A clockwise propeller blade is too thick to mould soundly in one piece: our presses manage about 6 mm. Design the inner body, over which a skin of glass-filled nylon is moulded while it is still hot.

Distances are from the blade's pivot:
- a steel eye, 16 mm outside and 14 mm long, stands on the pivot axis;
- the root lug is 38 mm wide and 14 mm thick;
- the aerofoil is 13 mm thick at 40 mm, 8.5 at 105, 7.2 at 170, 6.6 at 230 and 6 at 300, then thinner to the tip at 575 mm. It is twisted and cambered.

The skin needs at least 2 mm over the aerofoil part. Its pressure must not push the body off centre. The finished blade pulls 4.6 kN on the eye. Bond between the two matters more than the body's own finish. 1,600 a year.

Neither shot may be thicker than about 6 mm. In the lug I use a plate 4.5 mm thick, which leaves (14 - 4.5) / 2 = 4.75 mm of skin on each face. It is 29 mm wide, so 4.5 mm remains at each side.

Outward, the plate follows the camber and twist. It thins so that at least 2 mm of skin stays over it, measured square to the blade's surface. Its edges end at about 1 mm, save the leading one near the root, which is 2 mm thick at 40 mm and 1.3 at 70. At 300 mm it is only 2 mm thick and stops, since the blade itself is down to 6 mm there.

Two millimetres measured along the pivot's axis would be too little, since the surface slopes: square to it, only about 1.75 mm would be left toward the trailing edge at 105 mm, and 1.6 at the leading edge at 40 mm. The plate also runs straight between the sections that shape it, while the blade curves, by up to about 0.3 mm between 70 and 105 mm. So these sections leave 2 mm of skin at 300 mm and evenly more toward the pivot, 2.26 mm at 105.

Small tapered pips, 4 mm wide at the root, rise through the skin on both faces: two pairs at 135 mm, one at 230 mm and one at 290 mm. They touch the second mould and hold the plate in the middle while the skin flows.

Without the outermost pair, nothing would hold the last 70 mm, which thins from 2.3 to 2 mm. Even with the stiffness of cold nylon, 9,000 MPa, a pressure only 0.01 MPa higher on one face would bend its end by 0.01 x 70^4 / (8 x 9,000 x 2.15^3 / 12) = 4.0 mm, twice the skin's 2 mm. With that pair, 60 mm lies between supports, and the plate runs on inward past 230 mm, so the same pressure bends it by about 0.01 x 60^4 / (185 x 9,000 x 2.15^3 / 12) = 0.1 mm. The longer span from 135 to 230 mm, where the plate is about 2.7 mm thick, bends more: about 0.01 x 95^4 / (185 x 9,000 x 2.7^3 / 12) = 0.3 mm. Hot nylon gives more, so the first blades must be sawn through to see that the plate lies central.

The material is the skin's own glass-filled nylon, so the two shots fuse and shrink alike. It is injection moulded round the eye.

The part in build123d (millimetres):

```python
"""Blade core CW."""

import functools
import math
from build123d import *

PROP_D = 1234
HUB_W = 38
PIVOT_X = 42
BLADE_ROOT_T = 14
BLADE_LUG_L = 18
BLADE_BLEND = (54, 16, 5)
EYE_D = 16
BLADE_ROWS = [(15, 18, -18, 0, 13, 0), (40, 20, -23, 9, 13, 0.5), (70, 24, -39, 17, 10.5, 2), (105, 26, -56, 20, 8.5, 3.5), (135, 26, -55, 19, 7.8, 4),
              (170, 25, -49, 17, 7.2, 4), (230, 24, -44, 15, 6.6, 3.5), (300, 22, -39, 13, 6, 3), (380, 20, -34, 11, 5.3, 2.5), (460, 18, -29, 10, 4.5, 2),
              (520, 16, -24, 9, 3.5, 1.5), (555, 11, -21, 8, 2.7, 1), (PROP_D / 2 - PIVOT_X, -2, -18, 8, 2, 0.5)]
BLADE_EDGE, BLADE_DROOP = 1, 0.7
BLADE_SKIN, CORE_T, CORE_EDGE, CORE_W, CORE_ROWS = 2, 4.5, 1, 29, 8
CORE_SLACK = 0.4  # more skin at the pivot, none at the plate's end: the plate runs straight between rows, where the blade curves
CORE_PIPS, PIP_D = [(4, 0.25, 0), (4, 0.6, 0), (6, 0.35, 0), (7, 0.35, 10)], 4  # row, share of the chord, distance inward from the row
Z = Vector(0, 0, 1)
UP = (Align.CENTER, Align.CENTER, Align.MIN)
BOTH = (-1, 1)


def cos(a):
    return math.cos(math.radians(a))


def tan(a):
    return math.tan(math.radians(a))


def facing(at, way):
    """A place whose z points along way."""
    return Plane(origin=at, z_dir=way).location


def outline(points, plane=Plane.XY, radius=0):
    turn = sum(a[0] * b[1] - b[0] * a[1] for a, b in zip(points, points[1:] + points[:1]))
    with BuildSketch(plane) as sketch:
        Polygon(*(points if turn > 0 else points[::-1]), align=None)
        if radius:
            fillet(sketch.vertices(), radius)
    return sketch.sketch


def mirrored(half):
    """A plan that is symmetric about x, from its +y half."""
    return half + [(x, -y) for x, y in reversed(half)]


def spin(profile, mode=Mode.ADD):
    """Revolves (radius, z) points about z."""
    revolve(outline(profile, Plane.XZ).faces(), Axis.Z, mode=mode)


def blade_point(row, s, side):
    """The point at share s of the chord: on the upper face (1), the lower (-1) or the camber line (0)."""
    x, lead, trail, pitch, thick, camber = row
    y = lead + (trail - lead) * s
    half = (1.3 * (thick - BLADE_EDGE / 3) * math.sqrt(s) * (1 - s) + BLADE_EDGE / 2 * s) * side
    return Vector(x, y, y * tan(pitch) - x * tan(BLADE_DROOP) + 4 * camber * s * (1 - s) + half)


def blade_section(row):
    steps = range(-8, 9)
    points = [blade_point(row, (k / 8) ** 2, math.copysign(1, k)) for k in steps]
    return Face(Wire([Edge.make_spline(points, parameters=[k + 8.0 for k in steps]), Edge.make_line(points[-1], points[0])]))


@functools.cache
def blade_form():
    (reach, width, thick), top, half = BLADE_BLEND, BLADE_ROOT_T / 2, HUB_W / 2
    ends = [outline([(-w, 0), (h * tan(1) - w, -h), (w - h * tan(1), -h), (w, 0), (w - h * tan(1), h), (h * tan(1) - w, h)], Plane.YZ.offset(x))
            for x, w, h in ((BLADE_LUG_L, half, top), (reach, width / 2, thick / 2))]
    with BuildPart() as part:
        spin([(0, -top), (half - top * tan(1), -top), (half, 0), (half - top * tan(1), top), (0, top)])
        split(bisect_by=Plane.YZ, keep=Keep.BOTTOM)
        extrude(ends[0], amount=-BLADE_LUG_L)
        loft(ends, ruled=True)
        loft([blade_section(row) for row in BLADE_ROWS])
    return part.part


def core_section(row):
    """A plate on the camber line, which thins out under a skin measured square to the blade's outline."""
    skin = BLADE_SKIN + CORE_SLACK * (1 - row[0] / BLADE_ROWS[CORE_ROWS - 1][0])
    rim = [(blade_point(row, n / 400, side), side) for n in range(401) for side in BOTH]

    def half(s):
        """Keeps clear of a circle of the skin's radius round each point of the outline."""
        middle = blade_point(row, s, 0)
        return min(CORE_T / 2, *[(p.Z - middle.Z) * side - math.sqrt(skin ** 2 - (p.Y - middle.Y) ** 2) for p, side in rim if abs(p.Y - middle.Y) < skin])

    lead, *_, trail = (n / 100 for n in range(7, 100) if half(n / 100) >= CORE_EDGE / 2)
    shares = [lead + (trail - lead) * (1 - cos(22.5 * k)) / 2 for k in range(9)]
    upper, lower = ([blade_point(row, s, 0) + Z * side * half(s) for s in shares] for side in (1, -1))
    return Face(Wire([Edge.make_spline(upper), Edge.make_line(upper[-1], lower[-1]), Edge.make_spline(lower[::-1]), Edge.make_line(lower[0], upper[0])]))


@functools.cache
def core_form():
    """Its pips reach through the skin, and hold it in the second mould."""
    r, corner = CORE_W / 2, CORE_W / 2 * tan(22.5)
    with BuildPart() as part:
        extrude(outline(mirrored([(-r, corner), (-corner, r), (BLADE_LUG_L + 2, r), (BLADE_LUG_L + 10, r - 4)])), amount=CORE_T / 2, both=True)
        loft([core_section(row) for row in BLADE_ROWS[:CORE_ROWS]], ruled=True)
        with Locations(*[facing(blade_point(BLADE_ROWS[row], s, 0) - Vector(back, 0, 0), Z * side) for row, s, back in CORE_PIPS for side in BOTH]):
            Cone(PIP_D / 2, PIP_D / 2 - 0.5, BLADE_ROOT_T / 2, align=UP)
    return part.part


@functools.cache
def make_blade_core_ccw():
    """The first shot, of the same nylon: the root is too thick to set without voids in one."""
    with BuildPart() as part:
        add(core_form())
        add(blade_form(), mode=Mode.INTERSECT)
        Hole(EYE_D / 2)
    return part.part


with BuildPart() as part:
    add(mirror(make_blade_core_ccw(), Plane.XZ, mode=Mode.PRIVATE))

result = part.part
```
